A drone frame hits walls, and this bumper takes the blow at the rim of a 3 mm plate. Measure from the axis of the post under the rim, at mid-thickness. The rim's edge is 6.5 mm outboard, on a 107.5 mm radius; propeller tips pass 12.1 mm inboard. From the inner side, a post with a hexagon end, 6 mm across flats and 7 mm long, seats on the plate. From the outer side come a washer, 8 mm across and 2.5 mm high, and an M3 button screw turned with a key. Both must clamp the bare plate. The plate has 2 mm holes 10 mm to each side of the post, along the rim. Absorb 0.9 J with a peak near 650 N. The outer end also serves as a foot, level with others 15.5 mm from mid-thickness, and may take 180 N. Indoor use. Quantity: 2,400 a year.

To soak up 0.9 J the nose needs a few millimetres of travel, so I use TPU in a ball of 15.5 mm radius that stands 9 mm past the rim. Behind the nose, a pocket leaves 4.5 mm free before the plate's edge. Ribs stiffen the ends of the slot.

The slot is 2.8 mm high and grips the 3 mm plate; two small cones click into its holes. The post enters a socket 6.1 mm across flats, which keeps it from turning. A 7.8 mm seat holds the washer, and both metal parts reach the plate. The 10 mm bore above lets the key in. A flat 7 mm inboard leaves 5.1 mm to the propeller.

At 2,400 a year a mould pays. It parts at the ball's equator, with a pin in each half and one slide for flat and slot; the cones strip off the slide. The thick sections cool slowly and may sink slightly.

The part in build123d (millimetres):

```python
"""Bumper. A soft ball that is pushed onto the rim from outside (+X); standoff and washer pin its jaws. +Z points to the outer side, from which washer and screw come."""

import math
from build123d import *

GUARD_R, RIM_R = 94.5, 107.5  # 5.6 clear of a 177.8 mm propeller
PLATE_T = 3
RIM_POST_R = (GUARD_R + RIM_R) / 2
DETENT_D, DETENT_PITCH = 2, 20  # a hole on each side of a rim standoff locates its bumper
POST_AF = 6
WASHER_D = 8
BALL_R, BALL_Z, BALL_EDGE_R = 15.5, 2.5, 4
BUMPER_TOP, BUMPER_SHOULDER, BUMPER_BOTTOM, BUMPER_BOTTOM_R = 15.5, -2.5, -7.5, 8.5
BUMPER_FLAT = 7  # the face toward the propeller
BUMPER_BORE, DRAFT = 10, 1
TPU_GRIP = 0.2  # the slot is this much narrower than the plate, and the seat than the washer
SEAT_H = 2  # the bore closes round the washer and keeps it captive; the washer bears on the plate itself
SOCKET_PLAY = 0.1  # a hexagon socket holds the standoff while its screws are turned
DETENT_H, DETENT_TIP_D = 0.7, 0.8  # two cones in the slot click into the plate
CRUSH_R = 11  # a pocket behind the plate's edge lets the nose give
RIB_X, RIB_Y, RIB_R, RIB_Z, RIB_END_R = 7.2, 11.6, 3.5, (-5.8, 6.5), 2  # ribs that stiffen the ends of the slot
RIB_BLEND, LEAD_IN = 1.5, 0.5
UPRIGHT = (Align.CENTER, Align.CENTER, Align.MIN)


def bumper_slot():
    """The room between the bumper's jaws: the rim, the crush pocket behind it and the lead-in, less the two detent cones."""
    slot_h = PLATE_T - TPU_GRIP
    with BuildPart() as slot:
        with BuildSketch():
            with Locations((-RIM_POST_R, 0)):
                Circle(RIM_R)
            Circle(CRUSH_R)
        extrude(amount=slot_h / 2, both=True)
        with BuildSketch(Plane.XZ), Locations((-BUMPER_FLAT, 0)):
            RegularPolygon(slot_h / 2 + LEAD_IN, 4)
        extrude(amount=BALL_R, both=True)
        with Locations(Location((0, 0, slot_h / 2), (180, 0, 0))), GridLocations(0, DETENT_PITCH, 1, 2):
            Cone(DETENT_D / 2, DETENT_TIP_D / 2, DETENT_H, align=UPRIGHT, mode=Mode.SUBTRACT)
    return slot.part


top, shoulder = [(math.sqrt(BALL_R**2 - (z - BALL_Z) ** 2), z) for z in (BUMPER_TOP, BUMPER_SHOULDER)]
mouth_r, mouth_z, seat_r, seat_z = BUMPER_BORE / 2, BUMPER_TOP - LEAD_IN, (WASHER_D - TPU_GRIP) / 2, PLATE_T / 2 + SEAT_H
step = mouth_r - (mouth_z - seat_z) * math.tan(math.radians(DRAFT)) - seat_r
socket_r = (POST_AF + SOCKET_PLAY) / math.sqrt(3)
slot = bumper_slot()
with BuildPart() as rib:
    Cylinder(RIB_R, RIB_Z[1] - RIB_Z[0], align=UPRIGHT)
    fillet(rib.edges().filter_by(GeomType.CIRCLE), RIB_END_R)
with BuildPart() as bumper:
    with BuildSketch(Plane.XZ) as profile:
        with BuildLine():
            Polyline(top, (0, BUMPER_TOP), (0, BUMPER_BOTTOM), (BUMPER_BOTTOM_R, BUMPER_BOTTOM))
            RadiusArc((BUMPER_BOTTOM_R, BUMPER_BOTTOM), shoulder, -BALL_R)
            RadiusArc(shoulder, top, -BALL_R)
        make_face()
        fillet(profile.vertices().filter_by_position(Axis.X, 1, BALL_R), BALL_EDGE_R)
    revolve(axis=Axis.Z)
    with Locations((RIB_X, RIB_Y, RIB_Z[0]), (RIB_X, -RIB_Y, RIB_Z[0])):
        add(rib.part)
    fillet(bumper.edges().filter_by(GeomType.BSPLINE), RIB_BLEND)
    split(bisect_by=Plane.YZ.offset(-BUMPER_FLAT))
    add(slot, mode=Mode.SUBTRACT)
    # Bore through the outer jaw, for washer and screw
    with BuildSketch(Plane.XZ):
        with BuildLine():
            Polyline((0, 0), (seat_r, 0), (seat_r, seat_z), (seat_r + step, seat_z + step), (mouth_r, mouth_z),
                     (mouth_r + LEAD_IN, BUMPER_TOP), (0, BUMPER_TOP), close=True)
        make_face()
    revolve(axis=Axis.Z, mode=Mode.SUBTRACT)
    # Socket through the inner jaw, for the standoff
    with BuildSketch():
        RegularPolygon(socket_r, 6)
    extrude(amount=BUMPER_BOTTOM, mode=Mode.SUBTRACT)
    with Locations((0, 0, BUMPER_BOTTOM)):
        Cone(socket_r + LEAD_IN, 0, socket_r + LEAD_IN, align=UPRIGHT, mode=Mode.SUBTRACT)

result = bumper.part
```
